On top of each swinging wheel arm of a delivery robot, one piece has to close the kingpin's barrel, hold down the outer bearing rings and take the steering rod. From the kingpin's axis on the arm's flat top, x forward on the left side, rearward on the right, and y toward the wheel, the arm offers four M5 threads on a 65 mm circle at 45° to x, and two 5 mm pins at x = ±32.5; the bearing stack is 52 mm across and ends flush with the top, with an O-ring in the 2 mm chamfer round it, and the rod's M10 screw stands at (10.4, −74.3), with the rod's middle 17 mm below the top's plane. The rod pushes or pulls with up to 800 N across the line from the kingpin, and at full swing 1.3 kN along it, when a kerb strikes the wheel, a rubber buffer lands over the axis at the end of the suspension's travel, a fixed ramp presses on the head of the rod's screw instead where a rear wheel has swung over 12° behind the body, with up to 1.6 kN when the loaded 105 kg robot stands on three wheels, and road spray reaches everything; 1,200 a year.

Everything lies on one flat face, so a flat plate does all three jobs. I have it cut by water jet from 6 mm 7075-T6, since a laser's heat can crack this alloy's edges, ream the pin holes in a jig, and have it painted with those holes masked.

An 82 mm disc covers the 52 mm stack, crushes the O-ring round it and leaves 8.5 mm from the screws' centres to the edge. Tangents run from it to a 26 mm wide eye at the rod. The rod pulls 20 mm below the plate's middle, so 1.3 kN along the neck bends it with 26 Nm: 6 × 26,000 / (34 × 6²) = 127 MPa beside the rod's screw, about a quarter of what this alloy bears. On a rear arm the ramp's 1.6 kN adds 54 Nm where the neck leaves the arm's top, 34 mm from the screw: 6 × (26,000 + 54,000) / (55 × 6²) = 242 MPa. 6061-T6 yields at about 276 MPa, which would leave too little for a jolt; 7075-T6 yields at about 500 MPa, twice what the neck sees. Road spray pits it much sooner than 6061, hence the paint, which stays out of the pin holes because it would fill their 0.03 mm of play.

The steering torque must not rest on screw friction, or the wheel's angle would creep. The two pins take it in 5.03 mm holes. At 800 N × 75 mm = 60 Nm, the torque puts 920 N on each over their 65 mm spacing, and the rod's direct pull comes on top. The screw holes are 6 mm, so they never fight the pins. The plain top gives the buffer a flat landing.

The part in build123d (millimetres):

```python
"""Steering lever. Caps the arm, clamps its outer bearing rings and takes the tie rod. A dowel and a diamond pin clock it and carry the torque.
Of 7075-T6, as the ramp bends a rear one's neck to 242 MPa; painted, with the pin holes masked."""

import math
from build123d import *

BOTH = (1, -1)
DOWEL_PLAY = 0.03
LEVER_R, LEVER_T, LEVER_SKEW, LEVER_DISC, LEVER_SCREW_R = 75, 6, 8, 41, 32.5
LEVER_SCREWS = [(LEVER_SCREW_R * math.cos(a), LEVER_SCREW_R * math.sin(a)) for a in map(math.radians, range(45, 360, 90))]
STEER_DOWEL = (5, 16)
LEVER_DOWELS = [(s * LEVER_SCREW_R, 0) for s in BOTH]


def polar(radius, angle):
    return Vector(radius * math.cos(math.radians(angle)), radius * math.sin(math.radians(angle)))


LEVER_PIN = polar(LEVER_R, LEVER_SKEW - 90)


def link_outline(first, second, length):
    """Two circles, at the origin and along x, joined by their tangents."""
    turn = math.degrees(math.acos((first - second) / length))
    end = Vector(length, 0)
    with BuildSketch() as outline:
        with BuildLine():
            ThreePointArc(polar(first, turn), (-first, 0), polar(first, -turn))
            ThreePointArc(end + polar(second, turn), (length + second, 0), end + polar(second, -turn))
            for s in BOTH:
                Line(polar(first, s * turn), end + polar(second, s * turn))
        make_face()
    return outline.sketch


with BuildPart() as lever:
    with BuildSketch() as outline:
        add(link_outline(LEVER_DISC, 13, LEVER_R), rotation=LEVER_SKEW - 90)
        with Locations(*LEVER_SCREWS):
            Circle(3, mode=Mode.SUBTRACT)
        with Locations(*LEVER_DOWELS):
            Circle((STEER_DOWEL[0] + DOWEL_PLAY) / 2, mode=Mode.SUBTRACT)
        with Locations(LEVER_PIN):
            Circle(5.1, mode=Mode.SUBTRACT)
    extrude(outline.sketch, amount=LEVER_T)

result = lever.part
```
